- Front bumper and carrying handle of a 16 kg sewer crawler.
- Fits two blind holes in the chassis's front face: 8.7 mm diameter, 14.5 mm deep, 39 mm either side of the middle. An M5 set screw comes down into each hole, 9 mm behind the face.
- As the lift folds, the camera with its head turned reaches up to 115 mm ahead of the face. It is 68 mm across, and its underside is 26 mm above the holes' centres.
- The camera's clamp hangs down to the holes' level within 12 mm of the face, 44 mm wide at most.
- Must touch an obstacle on the floor before the camera does.
- Load: 80 N upwards at the front end when carried.
- Wet, gritty sewers; knocks against pipe walls.
- 120 a year.

A plain U of 8 mm rod does both jobs with no weld to corrode. I bend it from 304 stainless, which needs no coating that grit could wear off.

The rod's middle reaches 139 mm ahead of the chassis, so its front is at 143 mm and leaves 28 mm before the camera. It lies flat under the camera, and its legs stand 70 mm apart inside, clear of the hanging clamp.

Carried by its end, each leg takes 40 N on a 148 mm lever, measured to its set screw: 5,920 N·mm / 50.3 mm³ = 118 MPa, under 60% of 304's yield strength.

The front is one half circle of 39 mm radius, so there is a single bend and no corner to catch on a pipe joint. A bent loop's width varies. The 0.35 mm of play round each leg takes up about 0.6 mm either way, and the set screws then press the 14 mm long ends to the floors of their holes. The ends are chamfered 0.5 mm to start them.

CAD program (build123d, mm):

```python
"""Guard. The legs' inner ends lie at x = 0, 14 mm behind the chassis's front face. The loop runs ahead of the crawler along +X, although the constant for that direction is called AFT."""

from build123d import *

AFT = (1, 0, 0)
LEAD_IN = 0.5
ROD_D = 8
LOOP_GRIP = 14
GUARD_REACH = 139
GUARD_Y = 39
reach = GUARD_REACH
half = GUARD_Y

length = LOOP_GRIP + reach - half
with BuildPart() as loop:
    with BuildLine() as path:
        Line((0, -half), (length, -half))
        ThreePointArc((length, -half), (length + half, 0), (length, half))
        Line((length, half), (0, half))
    with BuildSketch(Plane((0, -half, 0), z_dir=AFT)):
        Circle(ROD_D / 2)
    sweep(path=path.wire())
    chamfer(loop.faces().filter_by(Plane.YZ).edges(), LEAD_IN)

result = loop.part
```
